Two flat covers close the sides of a robot's hand, and each needs a seal against coolant mist and grit: 600 a year.

The joint face is the same on both sides. From the hand's tilt axis, with x towards the arm, its corners are (51, ±53), (−74, ±49) and (−110, ±12) mm, rounded by 22, 44 and 14 mm. Four M4 screws pass at (−56, ±27) and (30, ±32).

Under one cover, two pulleys turn at x 0 and x −72, with hubs 16 mm across that end only 1 mm below the face. Under the other is a round pocket, 62 mm wide, at x 0. The covers come off for service, and the seal should go back on.

I choose 1 mm NBR sheet, which stands oil and coolant. A steel-rule die cuts the outline, window and holes in one stroke. Screwed down, the sheet should squeeze to about 0.8 mm.

The outline follows the joint face. It is symmetrical about its centre line, so one gasket fits both sides of the hand.

Full sheet would hang 1 mm above the turning hubs and could sag onto them. A window 120 × 40 mm, with 18 mm corners and centred at x −36, opens the space over both. The rubber left round it is broad enough to hold its shape when a fitter lifts it off. The four holes are 4.5 mm, so the screws pass freely and locate it.

The part in FreeCAD (millimetres):

```python
"""Cheek gasket. Outline and window are lists of corners, or diameters."""

import math

import FreeCAD as App
import Part
from FreeCAD import Vector

Z = Vector(0, 0, 1)
CLEARANCE = {3: 3.4, 4: 4.5, 5: 5.5, 6: 6.6, 8: 9, 10: 11, 12: 13.5}
GASKET = 1


def corners(w, h):
    return [(u * w / 2, v * h / 2) for u, v in ((1, 1), (-1, 1), (-1, -1), (1, -1))]


def rounded(w, h, r, x=0):
    return [(x + u, v, r) for u, v in corners(w, h)]


def polygon(points):
    """A flat outline from corners (u, v) or (u, v, radius)."""
    places = [Vector(p[0], p[1], 0) for p in points]
    ends, arcs = [], []
    for i, corner in enumerate(places):
        radius = points[i][2:]
        if not radius:
            ends.append((corner, corner))
            arcs.append(None)
            continue
        r = radius[0]
        back = (places[i - 1] - corner).normalize()
        ahead = (places[(i + 1) % len(places)] - corner).normalize()
        half = back.getAngle(ahead) / 2
        start = corner + back * (r / math.tan(half))
        end = corner + ahead * (r / math.tan(half))
        middle = corner + (back + ahead).normalize() * (r / math.sin(half) - r)
        ends.append((start, end))
        arcs.append(Part.Arc(start, middle, end).toShape())

    edges = []
    for i, arc in enumerate(arcs):
        edges.append(Part.makeLine(ends[i - 1][1], ends[i][0]))
        if arc:
            edges.append(arc)
    return Part.Face(Part.Wire(edges))


def plate(edge):
    if isinstance(edge, list):
        return polygon(edge).extrude(Z * GASKET)
    return Part.makeCylinder(edge / 2, GASKET)


CROSS = -72
CHEEK = [(51, 53, 22), (-74, 49, 44), (-110, 12, 14), (-110, -12, 14), (-74, -49, 44), (51, -53, 22)]
CHEEK_SCREWS = [(-56, 27), (-56, -27), (30, 32), (30, -32)]
CHEEK_GASKET = {
    "outline": CHEEK,
    "window": rounded(120, 40, 18, CROSS / 2),
    "screw": 4,
    "spots": CHEEK_SCREWS,
}
size = CHEEK_GASKET

gasket = plate(size["outline"]).cut(plate(size["window"]))
for x, y in size["spots"]:
    gasket = gasket.cut(Part.makeCylinder(CLEARANCE[size["screw"]] / 2, GASKET, Vector(x, y, 0)))

result = gasket
Part.show(result)
```
